- The hub of a small toy wheel, used at all four corners. Datum: the wheel's middle plane, on its axis.
- Carries a plain rubber ring as its tyre: round cord of 3 mm, 28 mm outside and 22 mm inside when free. The ring must stay on without glue.
- Sits on a plated steel wire of 1.9 mm, which may pass right through. At least 4 mm of the wire is straight on each side of the datum in front, but at the rear it ends 1.8 mm outside it.
- The wheel must turn with the wire. The tyre slips on the floor at about 0.008 N m.
- Weight on one wheel: about 0.6 N. A hand that stalls the drive by the tyre's edge brings 3.6 N there, 14 mm off the axis.
- Fitted once, by a child's push.
- Yearly need: 200,000.

The tyre stays on by stretch. The groove's floor is 22.8 mm across against the ring's 22 mm, nearly 4% of stretch. The groove is round like the cord, 0.6 mm deep and 2.4 mm wide. In a rim 24 mm across and 3.6 mm wide, that leaves a 0.6 mm lip on each side. The width also ends flush with the rear wire.

The bore is 2.0 mm with three crush ribs, 0.25 mm wide, down to 1.8 mm. Only the ribs touch the wire, so the push stays within a hand's reach. I estimate 0.027 N m of hold, three times what slips the tyre; that is to be tested. A hand's 0.050 N m will turn the wheel on its wire. Both mouths have lead-ins, so either face can go first.

Polypropylene is cheap and tough. It is injection moulded, and the groove needs two slides, which 200,000 wheels a year can pay for.

The part in CadQuery (millimetres):

```python
"""Pulley."""

import cadquery as cq

LEAD_IN = 0.3
PUSH_BORE, GRIP_D, GRIP_RIBS, GRIP_W, GRIP_LEAD = 2, 1.8, 3, 0.25, 0.4
PULLEY_D, PULLEY_W, TYRE_D, TYRE_CORD = 24, 3.6, 28, 3
TYRE_GRIP = 0.4  # the groove stretches the tyre by so much on the radius


def level(z):
    return cq.Workplane("XY", origin=(0, 0, z))


def turned(profile):
    """A solid of revolution about z from (radius, z) corners."""
    return cq.Workplane("XZ").polyline(profile).close().revolve(360, (0, 0, 0), (0, 1, 0))


def push_bore(z0, z1):
    """A through hole for the wire, with crush ribs and a lead-in at both ends."""
    ribs = (
        level(z0)
        .polarArray(PUSH_BORE / 2, 0, 360, GRIP_RIBS)
        .rect(PUSH_BORE / 2, GRIP_W)
        .extrude(z1 - z0)
    )
    hole = (
        level(z0)
        .circle(PUSH_BORE / 2)
        .extrude(z1 - z0)
        .cut(ribs)
        .union(level(z0).circle(GRIP_D / 2).extrude(z1 - z0))
    )
    for mouth, inner in ((z0, z0 + GRIP_LEAD), (z1, z1 - GRIP_LEAD)):
        hole = hole.union(
            turned([(0, mouth), ((PUSH_BORE + LEAD_IN) / 2, mouth), (GRIP_D / 2, inner), (0, inner)])
        )
    return hole


groove = (
    cq.Workplane("XZ")
    .moveTo((TYRE_D - TYRE_CORD) / 2 + TYRE_GRIP, 0)
    .circle(TYRE_CORD / 2)
    .revolve(360, (0, 0, 0), (0, 1, 0))
)

pulley = (
    level(-PULLEY_W / 2)
    .circle(PULLEY_D / 2)
    .extrude(PULLEY_W)
    .cut(groove)
    .cut(push_bore(-PULLEY_W / 2, PULLEY_W / 2))
)

result = pulley
```
